Our toy robot stands on two feet, each in two halves. This one is the left foot's outer half. Datum: floor under the ankle; x outward from the seam, y back, z up.

The inner half meets it at x 0. Two 2 × 6 screws come from that side at y 0, z 15 and y −9.5, z 5; their tips reach x 1.7 and 2.9.

The leg ends in a disc on the ankle's axis (y 0, z 15): 17.2 across, 6.6 thick, with a central web 1.8 thick and a 4.7 bore. It needs a pivot. Its 6.4 shin points up, swings 35° each way and must stop there. A rubber washer, 11.2 × 5 × 2, lies on each side of the web; squeeze it by 0.5.

One foot may carry 6 N. To keep the figure standing, the sole must reach 12 ahead and behind, and the whole foot weigh 20 g or more. 200,000 a year.

The foot has to be small and heavy, so it is zinc, about six times as dense as ABS. Die casting gives a 1 mm wall with the pivot and screw holes cast in.

A post grows from this half through washer and web and 3.2 mm past the seam. It is about 4.4 mm thick at the web, which runs on it with a little play. The ankle's screw bites in the post, with 4.9 mm of thread. The washer rests on a ring at x 2.4, which is 0.9 + 2 − 0.5. The metal between ring and post is cored away, so no thick lump is left to cast.

The disc swings in a slot whose two ends meet the shin at 35°. The sole reaches about 22 mm ahead and 14 behind. A second spigot at the toe lines up the halves. Everything draws along x; skirt, rib and side disc are decoration, 0.35 mm high. So is the pad on the instep. Its flat lower edge would drag along the die if it ran level for its 4.2 mm, so it has 1.2° of draft: from z 14.8 at the seam it rises outward by 0.09 mm.

CAD program (CadQuery, mm):

```python
"""Left foot outer."""

import math
import cadquery as cq

RIB_DRAFT = 0.6  # plastics; also tapers the screw holes in zinc
ZINC_DRAFT, ZINC_CORE_DRAFT = 1.2, 2.5  # die castings, outside and inside
FIT = 0.1  # between pieces that stay put
PLAY = 0.15  # a side, between pieces that move
LEAD_IN = 0.3
SCREW_D = 2.0
ZINC_PILOT = 0.9  # of the screw's diameter, at the mouth; in zinc the hole narrows from 1.8 to 1.7 at the screw's tip
TIP_ROOM = 0.6
SPIGOT_D = 3.6
RELIEF = 0.35  # height of cast ribs and pads
ANKLE_Z = 15
SHIN_D = 6.4
ANKLE_SWING = 35
DISC_R, DISC_T = 8.6, 6.6
DISC_WEB = 1.8
ANKLE_POST_D, ANKLE_RING_D = 4.4, 10
PAD_T = 2
PAD_SQUEEZE = 0.5
FOOT_HALF, FOOT_LEAN, FOOT_ROUND, FOOT_WALL = 9.9, 2.7, 2.6, 1.0
FOOT_TOP_R, FOOT_TOP_Y, HEEL_Y = 9.6, 0.5, 14
INSTEP = [(-9.5, 20.2), (-17, 0)]
BROW = [(-12.1, 13.2), (-2.9, 0)]  # the step behind the toe
TOE_Y = -8
TOE_ROWS = [(-3, 13.4, 0), (-2.6, 13.5, 5), (-1.2, 13.9, 8.7), (2, 13.9, 9.1), (5, 13.2, 9.1), (8, 11.8, 8.9), (10.4, 9.9, 8.2), (12, 7.9, 6.6), (12.9, 6.2, 3.6), (13.3, 5.4, 0)]  # height, half length, half width
TOE_ROOM_ROWS = [(-2, 12.4, 0), (-1.6, 12.5, 4.5), (-0.4, 12.8, 7.6), (2, 12.8, 8), (5, 12.1, 8), (7.7, 10.8, 7.8), (9.8, 9, 7.2), (11.1, 7.3, 5.8), (11.8, 5.8, 3.2), (12.2, 4.9, 0)]
TOE_FULLNESS = 2.8
SKIRT_H, FOOT_RIB_Z, FOOT_RIB_W, SIDE_DISC_AT, SIDE_DISC_D = 4, 8.9, 0.9, (3.8, 8.8), 8
INSTEP_PAD_W, INSTEP_PAD_Z, INSTEP_PAD_H = 8.4, 14.8, 5
TOE_SCREW_AT, FOOT_SCREW_L, ANKLE_SCREW_SEAT, TOE_SCREW_SEAT = (-9.5, 5), 6, 4.3, 3.1
FOOT_SCREWS = [(ANKLE_SCREW_SEAT, 0, ANKLE_Z), (TOE_SCREW_SEAT, *TOE_SCREW_AT)]


def tan(angle):
    return math.tan(math.radians(angle))


def sin(angle):
    return math.sin(math.radians(angle))


def cos(angle):
    return math.cos(math.radians(angle))


def rod(start, end, d, d_end):
    start = cq.Vector(*start)
    way = cq.Vector(*end) - start
    cone = cq.Solid.makeCone(d / 2, d_end / 2, way.Length, start, way)
    return cq.Workplane(obj=cone.rotate(start, start + way, 37))  # keeps the seam off the main planes


def boss(tip, root, d, draft):
    """A round boss or hole, d across at its tip and wider toward its root."""
    return rod(tip, root, d, d + 2 * math.dist(tip, root) * tan(draft))


def pilot(x, y, z, depth):
    """A blind hole along +x for a thread-forming screw, with its lead-in."""
    d = ZINC_PILOT * SCREW_D
    hole = rod((x - 1, y, z), (x + depth, y, z), d + 2 * tan(RIB_DRAFT), d - 2 * depth * tan(RIB_DRAFT))
    return hole.union(rod((x - LEAD_IN, y, z), (x + LEAD_IN, y, z), d + 3 * LEAD_IN, d - LEAD_IN))


def running(points):
    """The length run at each of the points."""
    run = [0]
    for a, b in zip(points, points[1:]):
        run.append(run[-1] + math.dist(a, b))
    return run


def span(run, s):
    """The index of the span in which the length s falls."""
    return max(k for k in range(len(run) - 1) if run[k] <= s)


def even(rows, count):
    """Rows at even steps, on curves that pass through the given ones and never overshoot them."""
    gaps = [math.dist(a, b) for a, b in zip(rows, rows[1:])]
    rates = [[(v - u) / h for u, v in zip(a, b)] for a, b, h in zip(rows, rows[1:], gaps)]
    slopes = [rates[0], *([2 * p * q / (p + q) if p * q > 0 else 0 for p, q in zip(a, b)] for a, b in zip(rates, rates[1:])), rates[-1]]
    run, out = running(rows), []
    for i in range(count):
        s = run[-1] * i / count
        k = span(run, s)
        t, h = (s - run[k]) / gaps[k], gaps[k]
        out.append([(1 + 2 * t) * (1 - t) ** 2 * a + t * (1 - t) ** 2 * h * p + t * t * (3 - 2 * t) * b + t * t * (t - 1) * h * q for a, b, p, q in zip(rows[k], rows[k + 1], slopes[k], slopes[k + 1])])
    return [*out, rows[-1]]


def toe(rows, past, draft=3, points=18):
    """One side of the toe, lofted through level U-shaped sections that start a little behind the middle plane."""
    # the U, as shares of half length and half width
    fine = [(math.copysign(abs(cos(k / 2)) ** (2 / TOE_FULLNESS), cos(k / 2)), abs(sin(k / 2)) ** (2 / TOE_FULLNESS) if 0 < k < 360 else 0) for k in range(361)]
    run = running(fine)
    shares = []
    for k in range(points + 1):
        s = run[-1] * k / points
        i = span(run, s)
        shares.append([a + (b - a) * (s - run[i]) / (run[i + 1] - run[i]) for a, b in zip(fine[i], fine[i + 1])])
    sections = []
    # height counts twice in the spacing of the sections
    for z, _, half, depth in even([(z, z, half, depth + past if depth else 0) for z, half, depth in rows], 30):
        spots = [cq.Vector(w * depth - past, TOE_Y + u * half * (1 - tan(draft) * (w - 0.1)), z) for u, w in shares]
        edge = cq.Edge.makeSpline(spots, parameters=list(range(points + 1)))
        sections.append(cq.Wire.assembleEdges([edge]))
    skin = cq.Workplane(obj=cq.Solid.makeLoft(sections)).faces("%BSPLINE").val()
    back = cq.Face.makeFromWires(skin.outerWire())
    return cq.Workplane(obj=cq.Solid.makeSolid(cq.Shell.makeShell([skin, back])))


def shoe(inset=0.0):
    """The upper of the shoe on the +x side, with leaning side and rounded edges; inset gives its room or its relief."""
    draft = ZINC_CORE_DRAFT if inset > 0 else ZINC_DRAFT
    heel, waist = (HEEL_Y, 0), (HEEL_Y - 1.3, FOOT_RIB_Z)
    reach = (waist[0] - FOOT_TOP_Y, waist[1] - ANKLE_Z)
    turn = math.degrees(math.atan2(reach[1], reach[0]) + math.acos(FOOT_TOP_R / math.hypot(*reach)))
    back = (FOOT_TOP_Y + FOOT_TOP_R * cos(turn), ANKLE_Z + FOOT_TOP_R * sin(turn))
    front = (FOOT_TOP_Y - FOOT_TOP_R * cos(40), ANKLE_Z + FOOT_TOP_R * sin(40))
    outline = (
        cq.Workplane("YZ", origin=(-1, 0, 0))
        .moveTo(*back)
        .threePointArc((FOOT_TOP_Y, ANKLE_Z + FOOT_TOP_R), front)
        .lineTo(*INSTEP[0])
        .lineTo(*INSTEP[1])
        .lineTo(*heel)
        .lineTo(*waist)
        .close()
        .val()
    )
    profile = cq.Face.makeFromWires(outline)
    for corner, r in ((waist, 30), (INSTEP[0], FOOT_ROUND + 0.5), (front, 1.2)):
        profile = profile.fillet2D(r, [v for v in profile.Vertices() if math.dist((v.Y, v.Z), corner) < 0.01])
    wires = profile.outerWire().offset2D(tan(draft) - inset, "intersection")
    flank = cq.Plane(origin=(FOOT_HALF - inset, 0, 0), xDir=(0, 1, 0), normal=(cos(FOOT_LEAN), 0, sin(FOOT_LEAN)))
    return (
        cq.Workplane("YZ", origin=(-1, 0, 0))
        .newObject(wires)
        .toPending()
        .extrude(FOOT_HALF + 2, taper=draft)
        .cut(cq.Workplane(flank).rect(100, 100).extrude(20))
        .faces(">X")
        .edges("not <Z")
        .fillet(FOOT_ROUND - inset)
    )


def ahead_of_brow(shift=0.0):
    """What the step behind the toe cuts off the upper."""
    (y0, z0), (y1, z1) = BROW
    run_y, run_z = 0.3 * (y1 - y0), 0.3 * (z1 - z0)
    top, bottom = (y0 + shift - run_y, z0 - run_z), (y1 + shift + run_y, z1 + run_z)
    return (
        cq.Workplane("YZ", origin=(-FOOT_HALF - 2, 0, 0))
        .polyline([bottom, top, (-30, top[1]), (-30, bottom[1])])
        .close()
        .extrude(FOOT_HALF + 4, taper=ZINC_DRAFT)
        .mirror("YZ")
        .translate((0, 0.25, 0))
    )


def above_sole(lift=0.0, draft=1.0):
    low = lift - 2 * tan(draft)
    return cq.Workplane("YZ", origin=(-2, 0, 0)).center(0, (low + 40) / 2).rect(80, 40 - low).extrude(16, taper=draft)


def ankle_slot():
    """The slot in which the link swings; its two ends stop the shin."""
    reach, half = 2 * FOOT_TOP_R, SHIN_D / 2
    near = (half * cos(ANKLE_SWING), ANKLE_Z - half * sin(ANKLE_SWING))
    far = (near[0] + reach * sin(ANKLE_SWING), near[1] + reach * cos(ANKLE_SWING))
    corners = [cq.Vector(y, z, 0) for y, z in (near, far, (-far[0], far[1]), (-near[0], near[1]))]
    slot = (
        cq.Sketch()
        .face(cq.Wire.makePolygon(corners, close=True))
        .push([(0, ANKLE_Z)])
        .circle(DISC_R + 0.3)
        .reset()
        .clean()
    )
    return cq.Workplane("YZ").placeSketch(slot).extrude(DISC_T / 2 + PLAY, taper=2)


def foot_skin():
    flank = (  # skirt, rib and disc
        cq.Sketch()
        .push([(2.5, (SKIRT_H - 2) / 2)])
        .rect(35, SKIRT_H + 2)
        .reset()
        .push([(2.5, FOOT_RIB_Z)])
        .rect(35, FOOT_RIB_W + 0.4)
        .reset()
        .push([SIDE_DISC_AT])
        .circle(SIDE_DISC_D / 2 + 0.2)
        .reset()
        .clean()
    )
    raised = cq.Workplane("YZ", origin=(-1, 0, 0)).placeSketch(flank).extrude(FOOT_HALF + 2, taper=ZINC_DRAFT)
    rise = 9 * tan(ZINC_DRAFT)  # the pad's flat lower edge rises outward, for draft
    below = (
        cq.Workplane("XZ", origin=(0, -8, 0))
        .polyline([(-9, 0), (9, 0), (9, INSTEP_PAD_Z + rise), (-9, INSTEP_PAD_Z - rise)])
        .close()
        .extrude(6)
    )
    bell = (  # the pad on the instep
        cq.Workplane("XZ", origin=(0, -8, 0))
        .center(0, INSTEP_PAD_Z)
        .ellipse(INSTEP_PAD_W / 2, INSTEP_PAD_H)
        .extrude(6)
        .cut(below)
    )
    relief = shoe(-RELIEF)
    return (
        shoe()
        .union(relief.intersect(raised))
        .union(relief.intersect(bell))
        .cut(ahead_of_brow())
        .union(toe(TOE_ROWS, 1))
        .intersect(above_sole())
    )


def foot_half():
    """The outer, +x half of a foot, which takes the screws' threads."""
    pad_x, (toe_y, toe_z) = DISC_WEB / 2 + PAD_T - PAD_SQUEEZE, TOE_SCREW_AT
    at_ankle, at_toe = (lambda x: (x, 0, ANKLE_Z)), (lambda x: (x, toe_y, toe_z))
    tip = pad_x + 0.8  # of the post, inside the inner half
    room = (
        shoe(FOOT_WALL)
        .cut(ahead_of_brow(FOOT_WALL + 0.4))
        .union(toe(TOE_ROOM_ROWS, 1.5))
        .intersect(above_sole(FOOT_WALL + 0.05, ZINC_CORE_DRAFT - 0.3))
        .union(ankle_slot())
        .cut(boss(at_ankle(pad_x), at_ankle(12), ANKLE_RING_D, ZINC_CORE_DRAFT))
        .union(boss(at_ankle(7.8), at_ankle(1), ANKLE_RING_D - 2.4, ZINC_CORE_DRAFT))
        .cut(boss(at_toe(-3), at_toe(12), 3.8, ZINC_CORE_DRAFT))
    )
    half = (
        foot_skin()
        .cut(room)
        .cut(cq.Workplane("YZ").rect(100, 100).extrude(-20))
        .union(boss(at_ankle(-tip), at_ankle(8.2), ANKLE_POST_D - 2 * FIT, 1.8))
        .union(boss(at_toe(-1.3), at_toe(0.5), SPIGOT_D, ZINC_CORE_DRAFT))
    )
    for (x, y, z), mouth in zip(FOOT_SCREWS, (tip, 1.3)):
        half = half.cut(pilot(-mouth, y, z, mouth + FOOT_SCREW_L - x + TIP_ROOM))
    return half


result = foot_half()
```
